- Holds the magnet that keeps a floor scrubber's handle upright when parked, and ties together the two side plates between which the handle's steel tongue stands.
- Datum: the midpoint between the plates, on the line of their screws.
- Side plates: inner faces 40 mm apart, 6 mm thick, one countersunk M6 × 16 screw through each. Their top edge is 10 mm above the datum.
- Tongue: its face is 18 mm behind the datum.
- Magnet: pot, 32 mm across and 8 mm thick, with an M6 × 10 stud and a 3 mm lock nut. Its gap to the tongue must be adjustable down to 0.2 mm.
- Loads: 340 N pull on the magnet; up to 510 N pushing one plate outward when the handle is forced sideways.
- Splash water and detergent. 4,000 a year.

This is a tie with three threads, so a piece of 12 mm square 304 bar does the work: sawn 40 mm long, drilled, tapped and tumbled. It needs no tooling and does not rust.

The magnet's stud screws into a tapped hole through the middle. With the magnet's face 0.2 mm from the tongue, the stud still has about 6 mm of thread in the bar, and 3.8 mm is left between bar and pot for the lock nut. Turning the magnet sets the gap.

The end threads are 11.5 mm deep for the 10 mm of screw that comes through each plate. Their drilled points stop 1.5 mm short of the cross hole.

At the middle the hole leaves 6 mm of the 12 mm width. The magnet's 340 N over the 40 mm span gives 3,400 / 144 = 24 MPa. The sideways 510 N puts 25 MPa in an M6 screw.

The model, in FreeCAD:

```python
"""Magnet bar. Ties the side plates together. The parking magnet is screwed out of it until it all but touches the tongue, and locked by its nut."""

import FreeCAD as App
import Part
from FreeCAD import Vector

PITCH = 1
ARM_HALF = 20
PARK_BAR = 12
AXLE_THREAD = 11.5

size = 6
r = (size - PITCH) / 2
depth = AXLE_THREAD + 2.5

# A tapped hole in the end of the bar, with the drill's point at its bottom
inward = Vector(-1, 0, 0)
tapped = Part.makeCylinder(size / 2, AXLE_THREAD, Vector(ARM_HALF, 0, 0), inward).multiFuse([
    Part.makeCylinder(r, depth - AXLE_THREAD, Vector(ARM_HALF - AXLE_THREAD, 0, 0), inward),
    Part.makeCone(r, 0, 0.6 * r, Vector(ARM_HALF - depth, 0, 0), inward),
])

bar = Part.makeBox(
    2 * ARM_HALF, PARK_BAR, PARK_BAR,
    Vector(-ARM_HALF, -PARK_BAR / 2, -PARK_BAR / 2),
)
bar = bar.cut(tapped)
bar = bar.cut(tapped.mirror(Vector(0, 0, 0), Vector(1, 0, 0)))

# The parking magnet's thread goes right through
bar = bar.cut(Part.makeCylinder(size / 2, PARK_BAR, Vector(0, -PARK_BAR / 2, 0), Vector(0, 1, 0)))

result = bar.removeSplitter()
Part.show(result)
```
